This body joins a surveying telescope's optics to its tilting shaft. Origin: where the sight line (z, toward the target) crosses the shaft (y). Sizes in mm; 2,000 a year.

- Shaft: 29.98 across, right through, with a 4 mm dowel hole at y = 26 on its −x side.
- Objective cell: 53.97 spigot from z = 43, flange 58 across on z = 49.5, screw dimples at z = 46 on ±x.
- Focus tube: M20 × 1 from z = −21 to −16, 28 mm flange behind.
- Focus sleeve: 29 across, turns behind that flange and out at the rear; O-ring 27 × 1.5 at z = −57.
- Optical bench and circuit board: on x = 24 and −24, M2.5 at y = ±24, z = −18.5 and 32.
- Sealed covers: on x = ±30, 63 wide, z = −59 to 49, M2.5 at y = ±25, z = −52.5 and 42.5.
- Standards: at y = ±35, their bosses round the shaft, 50 across, at y = ±33; the shaft's bushes, 32 across, stand out of these to y = ±32.5.
- Jolts of 3 g on 1.2 kg.

Optics must go in from one side and electronics from the other, so the body is a frame open toward both covers. As an A380 die casting with four slides it needs little cutting: rims, pads, bores and threads are machined, so the seats don't depend on the die.

Most of the frame is 2.7 mm thick at the rims and, with the draft inside and out, 4 mm in the middle. The front wall is 6 mm, to guide the objective's spigot and hold two M2.5 cone-point screws. A 5 mm partition carries the focus tube's thread.

Bosses 39 mm across surround the 30 mm shaft bore. A dowel hole at y = 26 fixes the angle, and two M4 set screws on the opposite side hold the shaft.

The focus sleeve's bore is 29.4 mm. Its mouth opens by a blended 20° cone to about 30.4 mm, just wider than the free O-ring, which so goes in uncut. With its draft the body is 64 mm wide in the middle, and clears the standards' bosses by 1 mm and the bushes by 0.5 mm on each side.

CAD program (CadQuery, mm):

```python
"""Telescope body."""

import math
import cadquery as cq

COARSE = {2: 0.4, 2.5: 0.45, 3: 0.5, 4: 0.7, 5: 0.8, 6: 1}
DRAFT = 1.5
SHAFT_D = 30
SHAFT_PIN = (4, 10)
SCOPE_X, SCOPE_Y, SCOPE_Z, SCOPE_CORNER, SCOPE_WALL = 30, 31.5, (-59, 49), 9, 3
SCOPE_COVER_SCREWS = [(y, z) for y in (-25, 25) for z in (-52.5, 42.5)]
CELL_D = 58
CELL_SPIGOT = 54
PARTITION_Z = (-21, -16)
FOCUS_SLEEVE_D = 29
FOCUS_BORE, LEAD_IN_Z, LEAD_IN_ANGLE, LEAD_IN_R = FOCUS_SLEEVE_D + 0.4, -57.9, 20, 1  # ISO 3601-2 lead-in for the focus sleeve's O-ring
BENCH_X = 24
BENCH_SCREWS = [(y, z) for y in (-24, 24) for z in (-18.5, 32)]
SHAFT_SET_Y = 26
OBJECTIVE_WALL = 6


def prism(x, y0, y1, z0, z1, r, high, draft, corners=None):
    """A rounded rectangle in y and z, raised from x along the x axis; it narrows by the draft."""
    face = cq.Sketch().rect(y1 - y0, z1 - z0)
    if r:
        face = face.vertices(corners).fillet(r)
    return cq.Workplane("YZ", origin=(x, (y0 + y1) / 2, (z0 + z1) / 2)).placeSketch(face).extrude(high, taper=draft)


def drilled(at, profile):
    """A hole that runs inward along x, from (diameter, depth)."""
    way = -math.copysign(1, at[0])
    return (cq.Workplane("XY", origin=at)
            .polyline([(way * depth, d / 2) for d, depth in profile]).close()
            .revolve(360, (0, 0), (1, 0)))


def tapped(at, d, deep, through=False):
    """A drilled hole with its point; the thread stands at the major diameter."""
    pitch = COARSE[d]
    deep += 2.2 * pitch * through
    drill, depth = d - pitch, deep + 2 * pitch
    return drilled(at, [(0, -0.4), (d, -0.4), (d, deep), (drill, deep), (drill, depth), (0, depth + 0.3 * drill)])


def roof(y, side):
    """All that lies beyond y on that side; the face leans away from the parting for draft."""
    slope = 50 * math.tan(math.radians(1))
    points = [(0, y), (50, y + slope), (50, 80), (-50, 80), (-50, y + slope)]
    return cq.Workplane("XY", origin=(0, 0, -100)).polyline([(x, side * v) for x, v in points]).close().extrude(300)


def focus_bore():
    """Its mouth is a cone that blends into the bore, and squeezes the O-ring gently as the sleeve goes in."""
    mouth, seat = SCOPE_Z[0] - 1, PARTITION_Z[0]
    angle, r = math.radians(LEAD_IN_ANGLE), FOCUS_BORE / 2
    wide = r + (LEAD_IN_Z - mouth) * math.tan(angle)
    blend = LEAD_IN_R * math.tan(angle / 2)
    return (cq.Workplane("XZ")
            .moveTo(0, mouth)
            .lineTo(wide, mouth)
            .lineTo(r + blend * math.sin(angle), LEAD_IN_Z - blend * math.cos(angle))
            .tangentArcPoint((r, LEAD_IN_Z + blend), relative=False)
            .lineTo(r, seat)
            .lineTo(0, seat)
            .close()
            .revolve(360, (0, 0), (0, 1)))


rear, front = SCOPE_Z

# A frame, open toward both covers
outer = (-SCOPE_Y - 0.5, SCOPE_Y + 0.5, rear - 0.5, front + 0.5, SCOPE_CORNER + 0.5)
body = prism(0, *outer, SCOPE_X, 0.95).union(prism(0, *outer, -SCOPE_X, 0.95))
body = body.union(cq.Workplane("XY", origin=(0, 0, front - OBJECTIVE_WALL)).circle(CELL_D / 2).extrude(OBJECTIVE_WALL + 0.5))

inset = SCOPE_WALL - 0.3
mouth = SCOPE_X + 1
for side in (-1, 1):
    body = body.cut(prism(side * mouth, inset - SCOPE_Y, SCOPE_Y - inset, rear + inset, front - OBJECTIVE_WALL + 0.7,
                          SCOPE_CORNER - inset, -side * mouth, DRAFT))

spread = SCOPE_X * math.tan(math.radians(1.2))
for side in (-1, 1):
    # the cover screws' posts, widest in the middle of the body
    for y, z in SCOPE_COVER_SCREWS:
        v, w = math.copysign(1, y), math.copysign(1, z)
        ys = sorted((y - v * (3.2 + spread), y + v * (4.4 + spread)))
        zs = sorted((z - w * (3.2 + spread), z + w * (4.4 + spread)))
        body = body.union(prism(0, *ys, *zs, 3.1 + spread, side * SCOPE_X, 1.2, f">({v},{w},0) or <({v},{w},0)"))
    for y, z in BENCH_SCREWS:
        ys = sorted((y - math.copysign(4, y), math.copysign(SCOPE_Y - 1, y)))
        body = body.union(prism(0, *ys, z - 3.8, z + 3.8, 2, side * BENCH_X - 0.6 * (side > 0), DRAFT))
    # the shaft's boss
    start = SHAFT_SET_Y - 5
    boss = cq.Solid.makeCone((SHAFT_D + 9) / 2, (SHAFT_D + 10.6) / 2, SCOPE_Y - 1 - start,
                             cq.Vector(0, side * start, 0), cq.Vector(0, side, 0))
    body = body.union(cq.Workplane(obj=boss).intersect(roof(SHAFT_SET_Y - 4, side)))

# the optical bench's pads
for y, z in BENCH_SCREWS:
    body = body.union(cq.Workplane(obj=cq.Solid.makeCone(3.1 + math.tan(math.radians(5)), 3.1, 1,
                                                         cq.Vector(BENCH_X - 1, y, z), cq.Vector(1, 0, 0))))

# the partition
for side in (-1, 1):
    body = body.union(prism(0, 1 - SCOPE_Y, SCOPE_Y - 1, PARTITION_Z[0] - 0.8, PARTITION_Z[1] + 0.4, 0, side * 16, DRAFT))

# the bores
body = (body
        .cut(cq.Workplane("XZ", origin=(0, SCOPE_Y + 1, 0)).circle(SHAFT_D / 2).extrude(2 * (SCOPE_Y + 1)))
        .cut(cq.Workplane("XY", origin=(0, 0, front - OBJECTIVE_WALL - 1)).circle(CELL_SPIGOT / 2).extrude(OBJECTIVE_WALL + 2))
        .cut(focus_bore())
        .cut(cq.Workplane("XY", origin=(0, 0, PARTITION_Z[0])).circle(10).extrude(PARTITION_Z[1] + 1 - PARTITION_Z[0])))

pin = SHAFT_PIN[0] - 0.02
SCOPE_HOLES = [*(tapped((side * SCOPE_X, y, z), 2.5, 6.5) for side in (-1, 1) for y, z in SCOPE_COVER_SCREWS),
               *(tapped((side * BENCH_X, y, z), 2.5, 6) for side in (-1, 1) for y, z in BENCH_SCREWS),
               *(tapped((SHAFT_D / 2 + 5.6, side * SHAFT_SET_Y, 0), 4, 5.6, through=True) for side in (-1, 1)),
               drilled((-SHAFT_D / 2 - 5.6, SHAFT_SET_Y, 0), [(0, -0.4), (pin, -0.4), (pin, 7.5), (0, 7.5 + 0.3 * pin)]),
               *(tapped((side * SCOPE_X, 0, front - OBJECTIVE_WALL / 2), 2.5, 3, through=True) for side in (-1, 1))]
for hole in SCOPE_HOLES:
    body = body.cut(hole)

result = body
```
